Mechanics trim a carburetor's idle mixture with this part, using a screwdriver from the side. Depths count from the side face of a zinc block, along one axis: a 6.5 mm counterbore to 2.5 mm, which holds a 4 x 1.5 mm O-ring centred at 1.75 mm; a 4.5 mm hole to 6.5 mm; an M4 thread to 13.5 mm; and a 3.2 mm hole to 15.5 mm. A 3 mm cross passage follows, centred at 16.5 mm. From its far wall, at 18 mm, a 1.5 mm hole leads on, and the flow through that hole has to be adjustable from shut to fully open. The O-ring must keep outside air from the engine's vacuum over five turns and hold the setting against vibration. Each carburetor has two, so 60,000 are made a year.

A tapered needle in the 1.5 mm hole gives a fine, steady adjustment. The taper grows from 0.6 to 2.6 mm over 4.5 mm, so one 0.7 mm turn changes the gap round it by about 0.16 mm. One and a half turns from shut, the needle is about 1 mm thick at the hole's mouth.

The thread must not run under the O-ring, or it would leak and cut the rubber. I leave the first 7 mm below the head plain at 4 mm diameter. That covers the ring from the seat to five turns out. The thread takes the next 6 mm; about 2 mm is still engaged at five turns, which suits a screw that carries no load.

All diameters share one axis and the tip must be true, so the piece is turned from brass bar. The 7 mm head is wider than the counterbore and stays outside it, with a 1.2 mm slot for the screwdriver.

The model, in CadQuery:

```python
"""Mixture screw.

z = 0 is the underside of the head, about 1 mm outside the block's side face when the needle is shut; the tip points to -z.
"""

import cadquery as cq

MIXTURE_SCREW = [(0.3, -21), (1.3, -16.5), (1.3, -13), (1.5, -13), (2, -12.5), (2, 0), (3.5, 0), (3.5, 3)]
SLOT_W, SLOT_DEEP = 1.2, 1.2  # screwdriver slots


def solid(profile):
    """Closes a profile along its axis."""
    return [(0, profile[0][1]), *profile, (0, profile[-1][1])]


profile = MIXTURE_SCREW

screw = (
    cq.Workplane("XZ")
    .polyline(solid(profile))
    .close()
    .revolve(360, (0, 0, 0), (0, 1, 0))
)
slot = cq.Workplane("XY", origin=(0, 0, profile[-1][1])).box(20, SLOT_W, 2 * SLOT_DEEP)

result = screw.cut(slot)
```
